- This wall closes the handle end of a busway switch's steel case and carries the operating mechanism.
- Datum: the wall's outer face, the case's middle (y) and its outer back face (z), in mm.
- The case is a U of 1.5 mm sheet, 215 wide inside, with bends of 1.5 inside radius. Its open edges, where the cover rests, are at z 163.
- Handle bush: a 22 mm spigot passes through at y 56, z 72; its 48 mm flange lies on the outer face.
- Pivots with 4 mm tails: cover latch (46, 126), duct hook (22, 30). Spring post, 3 mm tail: (70.6, 150). Clamp pin, 6 mm tail: (-90, 14).
- A spring frame lies on the inner face, on 4 mm rivets at (4.6, 88.7) and (-25.8, 98.6).
- The duct hook swings past the bottom edge between y 9 and 30.
- The spring pushes bush and frame apart with 365 N, 22 mm in from the outer face.
- Indoors; 4,000 a year.

The wall is mostly a pattern of accurately placed holes in a flat sheet, so it is laser cut from 1.5 mm DC01 steel, bent on the brake, and painted with the welded box.

Flanges 16 mm deep turn inward on three sides and are spot welded to the case. The side flanges start at z 4.5, clear of the case's bends, which end at z 3. The bottom flange is split from y 8 to 31 to let the duct hook through. The top edge stays plain and ends at z 163, level with the case's sides.

The spring's offset puts 365 N x 22 mm = 8 N m into the sheet. The bush's 48 mm flange has to spread that, so the metal under it is unbroken apart from the 22.2 mm spigot hole. The nearest other holes are 54 mm from the shaft's centre, well outside the flange's 24 mm radius.

Rivet holes are 0.1 or 0.2 mm over their tails, which swell to fill them when set.

CAD program (FreeCAD, mm):

```python
"""Handle wall."""

from math import cos, radians, sin
import FreeCAD as App
import Part
from FreeCAD import Vector

SHEET = 1.5
THICK = 5
WIDTH = 218
DEPTH = 163
WALL_FLANGE = 16
RIVET_HOLE = 4.2
CLAMP_Y = -90
CLAMP_GAP = 0.3
CLAMP_PIN = 8
CLAMP_PIN_Z = 14
AXIS = Vector(56, 72, 0)
DEAD_CENTRE = 162
BUSH_SPIGOT = 22
PLAY = 0.2
FRAME_RIVETS = (54, 86)
LATCH_PIVOT = Vector(46, 126, 0)
LATCH_EYE = Vector(-9, 24, 0)
LATCH_SPRING = 38
LATCH_WIRE = 1
NECK = 2.8
CLAMP_RIVET = {"shank": (CLAMP_PIN, THICK + 2 * CLAMP_GAP), "head": (15, 2), "tail": 6, "closing": (9, 2.4), "grip": THICK + SHEET}
SPRING_POST = {"shank": (4, 9), "head": (7, 1.2), "tail": 3, "closing": (4.5, 1.2)}
HOOK_PIVOT = Vector(22, 30, 0)
HOOK_GAP = (8, 31)
X, Y, Z = Vector(1, 0, 0), Vector(0, 1, 0), Vector(0, 0, 1)


def polar(r, angle):
    return Vector(r * cos(radians(angle)), r * sin(radians(angle)), 0)


SEAT_WAY = polar(1, DEAD_CENTRE)


def flange(corner, out, up, width, t, height):
    """A square bend of inside radius t and its leg; height is from the outside corner."""
    along = up.cross(out)
    start = corner - along * (width / 2)
    centre = start + (up - out) * (2 * t)
    middle = (out - up) * cos(radians(45))
    outer = Part.Arc(centre - up * (2 * t), centre + middle * (2 * t), centre + out * (2 * t))
    inner = Part.Arc(centre + out * t, centre + middle * t, centre - up * t)
    leg = Part.makePolygon([
        start + up * (2 * t),
        start + up * height,
        start + up * height - out * t,
        start + up * (2 * t) - out * t,
    ])
    end = Part.makeLine(centre - up * t, centre - up * (2 * t))
    profile = Part.Wire([outer.toShape(), *leg.Edges, inner.toShape(), end])
    return Part.Face(profile).extrude(along * width)


def holes(points, d, depth):
    """Cores along +x from x = 0, at points given as (y, z)."""
    return [Part.makeCylinder(d / 2, depth, Vector(0, p.x, p.y), X) for p in points]


def end_wall(feet):
    """A wall on x = 0 whose flanges are spot welded inside the body."""
    half, low = WIDTH / 2 - SHEET, 3 * SHEET
    flat, height = half - 2 * SHEET, DEPTH - low
    sheet = Part.makeBox(SHEET, 2 * flat, height, Vector(0, -flat, low))
    flanges = []
    for side in (-1, 1):
        flanges.append(flange(Vector(0, side * half, low + height / 2), Y * side, X, height, SHEET, WALL_FLANGE))
    ends = [-flat, *feet, flat]
    for y0, y1 in zip(ends[::2], ends[1::2]):
        flanges.append(flange(Vector(0, (y0 + y1) / 2, SHEET), Z * -1, X, y1 - y0, SHEET, WALL_FLANGE))
    return sheet.multiFuse(flanges).removeSplitter()


PIVOTS = [LATCH_PIVOT, HOOK_PIVOT]
LATCH_LOOP = LATCH_PIVOT + LATCH_EYE - X * ((NECK + LATCH_WIRE) / 2)
POST_AT = LATCH_LOOP + X * (LATCH_SPRING - (SPRING_POST["shank"][0] + LATCH_WIRE) / 2)

cores = holes([AXIS], BUSH_SPIGOT + PLAY, SHEET)
cores += holes(PIVOTS + [AXIS + SEAT_WAY * r for r in FRAME_RIVETS], RIVET_HOLE, SHEET)
cores += holes([Vector(CLAMP_Y, CLAMP_PIN_Z, 0)], CLAMP_RIVET["tail"] + PLAY, SHEET)
cores += holes([POST_AT], SPRING_POST["tail"] + 0.1, SHEET)

result = end_wall(HOOK_GAP).cut(cores)
Part.show(result)
```
